We need the hand dial of a panel timer, 200,000 a year. It is turned with gloves on, over a scale that must stay readable.

Heights are from the timer's front face, radii from the dial's axis.

- Scale: 60 divisions over 260°. Windows and ticks lie between radii 10.5 and 17.5 mm and must stay in view.
- Screwdriver heads, 4 mm across, must stay free; the nearest is centred at radius 22.8 mm.
- Stem: 8.03 mm in diameter at height 0.3 mm, narrowing by 0.5° a side up to 7.8 mm, where its edge is chamfered by 0.3 mm, with a flat 2.515 mm from the axis, opposite the pointer.
- The pointer's ring lies on the stem, up to height 1.1 mm, and carries the dial.
- A cap, 10.4 mm across and 1.2 mm thick, sits on the stem's end and should be flush.
- Turning takes 5 to 30 mN m. At the end stops the dial bears 0.6 N m.
- It takes 80 N of push, under which the stem sinks by an estimated 0.2 mm. The dial must not rub on the face.
- Ambient: -10 to 55 °C.

Gloves call for a large dial, but an opaque one would hide the scale. A clear one can lie over it, so I mould a cup in polycarbonate, which is transparent and tough.

At 39 mm across, one division of 4.33 degrees is 1.5 mm at the rim. The nearest screwdriver head is still 1.3 mm away. The rim's inside lies at 17.6 to 18.1 mm radius, just outside the ticks. Its 150 grip ribs are 0.4 mm high and run along the mould's pull; the rim narrows to 38 mm at the front so that they release.

The rim and the rib inside it stand 2 mm off the face; the hub reaches further back, to the pointer's ring. For a push on the cap, with 0.2 mm of estimated sag, 0.3 mm would do, but a push on the rim also bends the 1.5 mm front wall. Taken as a plate held at 6 mm radius and kept square by the rim at 18 mm, it gives by about 0.062 x 80 x 18² / (2300 x 1.5³) = 0.2 mm, so a rim 0.3 mm off would rub on the face, by about 0.1 mm. With all 80 N on one side of the rim, the wall also lets the dial tilt, by about 0.25 x 80 x 18² / (2300 x 1.5³) = 0.8 mm there. That makes 1.2 mm in all, too much for a gap of 1 mm. The 2 mm leave 0.8 mm for any tilt of the stem itself; an off-centre push is to be tested.

The hub grips the stem over 6.4 mm with 0.015 mm of interference a side. At the stops, half the flat takes about 600 / 2.1 = 290 N on 3.1 x 6.4 mm, or 14.5 MPa on average; this grip is to be tested. A recess 11.4 mm wide and 1.2 mm deep lets the cap sit flush.

The part in FreeCAD (millimetres):

```python
"""Dial. z points toward the user; z = 0 lies 6 mm behind the timer's front face."""

import math

import FreeCAD as App
import Part
from FreeCAD import Vector

DRAFT = 0.5
DIAL_D, DIAL_FRONT_D, DIAL_Z, DIAL_TOP = 39, 38, 6.3, 15
RIM_Z = 8  # rear of the rim and its rib, 2 mm off the timer's face
DIAL_WALL, DIAL_RIM, DIAL_EDGE, DIAL_RIBS, DIAL_RIB_H = 1.5, 1, 1, 150, 0.4
GATE_RIB_R, GATE_RIB_ANGLE = 17.5, 8
HUB_D, HUB_RIBS, HUB_RIB_H = 10.3, 60, 0.15
CAP_T = 1.2
CAP_RECESS = 11.4
POINTER_T = 0.8
STEM_D = 8
STEM_FLAT = 2.5


def polar(radius, angle, z):
    a = math.radians(angle)
    return Vector(radius * math.cos(a), radius * math.sin(a), z)


def ribbed(diameter, ribs, height, z):
    points = [polar(diameter / 2 - height * (k % 2), 180 * k / ribs, z) for k in range(2 * ribs)]
    return Part.makePolygon(points + [points[0]])


def flatted(diameter, flat, z, height):
    """Round bar with a flat at -x, narrowing upwards by the draft."""
    inset = height * math.tan(math.radians(DRAFT))
    bar = Part.makeCone(diameter / 2, diameter / 2 - inset, height, Vector(0, 0, z))
    side = [
        Vector(-flat, -diameter, z),
        Vector(diameter, -diameter, z),
        Vector(diameter, -diameter, z + height),
        Vector(-flat + inset, -diameter, z + height),
    ]
    keep = Part.Face(Part.makePolygon(side + [side[0]])).extrude(Vector(0, 2 * diameter, 0))
    return bar.common(keep)


def sector(inner, outer, middle, angle, grow, z):
    """Outline of a ring sector, with every side moved out by grow."""
    inner, outer = inner - grow, outer + grow
    a_in = angle / 2 + math.degrees(math.asin(grow / inner))
    a_out = angle / 2 + math.degrees(math.asin(grow / outer))
    p1, p2 = polar(outer, middle - a_out, z), polar(outer, middle + a_out, z)
    p3, p4 = polar(inner, middle + a_in, z), polar(inner, middle - a_in, z)
    return Part.Wire([
        Part.Arc(p1, polar(outer, middle, z), p2).toShape(),
        Part.LineSegment(p2, p3).toShape(),
        Part.Arc(p3, polar(inner, middle, z), p4).toShape(),
        Part.LineSegment(p4, p1).toShape(),
    ])


def rounded(before, corner, after, radius):
    """Start, middle and end of the arc that rounds a corner."""
    a = (before - corner).normalize()
    b = (after - corner).normalize()
    half = a.getAngle(b) / 2
    reach = radius / math.tan(half)
    middle = corner + (a + b).normalize() * (radius / math.sin(half) - radius)
    return corner + a * reach, middle, corner + b * reach


inside = DIAL_TOP - DIAL_WALL
bore, front_bore = (d / 2 - DIAL_RIB_H - DIAL_RIM for d in (DIAL_D, DIAL_FRONT_D))

dial = Part.makeLoft([
    ribbed(DIAL_D, DIAL_RIBS, DIAL_RIB_H, RIM_Z),
    ribbed(DIAL_FRONT_D, DIAL_RIBS, DIAL_RIB_H, DIAL_TOP),
], True, True)

# Section of the cup: round front edge, and a collar behind the cap's recess
p = [Vector(x, 0, z) for x, z in (
    (0, DIAL_TOP), (0, inside - CAP_T), (CAP_RECESS / 2, inside - CAP_T),
    (CAP_RECESS / 2 + DIAL_WALL, inside), (front_bore, inside), (bore, RIM_Z),
    (DIAL_D / 2 + 0.05, RIM_Z), (DIAL_FRONT_D / 2 + 0.05, DIAL_TOP),
)]
inner_edge = rounded(p[3], p[4], p[5], DIAL_EDGE / 2)
front_edge = rounded(p[6], p[7], p[0], DIAL_EDGE)
section = Part.Wire(
    Part.makePolygon(p[:4] + [inner_edge[0]]).Edges
    + [Part.Arc(*inner_edge).toShape()]
    + Part.makePolygon([inner_edge[2], p[5], p[6], front_edge[0]]).Edges
    + [Part.Arc(*front_edge).toShape(), Part.LineSegment(front_edge[2], p[0]).toShape()]
)
cup = Part.Face(section).revolve(Vector(0, 0, 0), Vector(0, 0, 1), 360)
dial = dial.common(cup)

# shallow rib behind the gate, opposite the pointer
grow = (inside - RIM_Z) * math.tan(math.radians(DRAFT))
gate_rib = Part.makeLoft([
    sector(GATE_RIB_R, bore + 0.2, 180, GATE_RIB_ANGLE, 0, RIM_Z),
    sector(GATE_RIB_R, bore + 0.2, 180, GATE_RIB_ANGLE, grow, inside),
], True, True)
dial = dial.fuse(gate_rib).removeSplitter()

hub = Part.makeLoft([
    ribbed(HUB_D, HUB_RIBS, HUB_RIB_H, DIAL_Z + POINTER_T),
    ribbed(HUB_D + 0.3, HUB_RIBS, HUB_RIB_H, inside),
], True, True)
dial = dial.fuse(hub).removeSplitter()

dial = dial.cut(flatted(STEM_D, STEM_FLAT, DIAL_Z, DIAL_TOP - DIAL_Z))
dial = dial.cut(Part.makeCylinder(CAP_RECESS / 2, CAP_T, Vector(0, 0, DIAL_TOP - CAP_T)))

result = dial.removeSplitter()
Part.show(result)
```
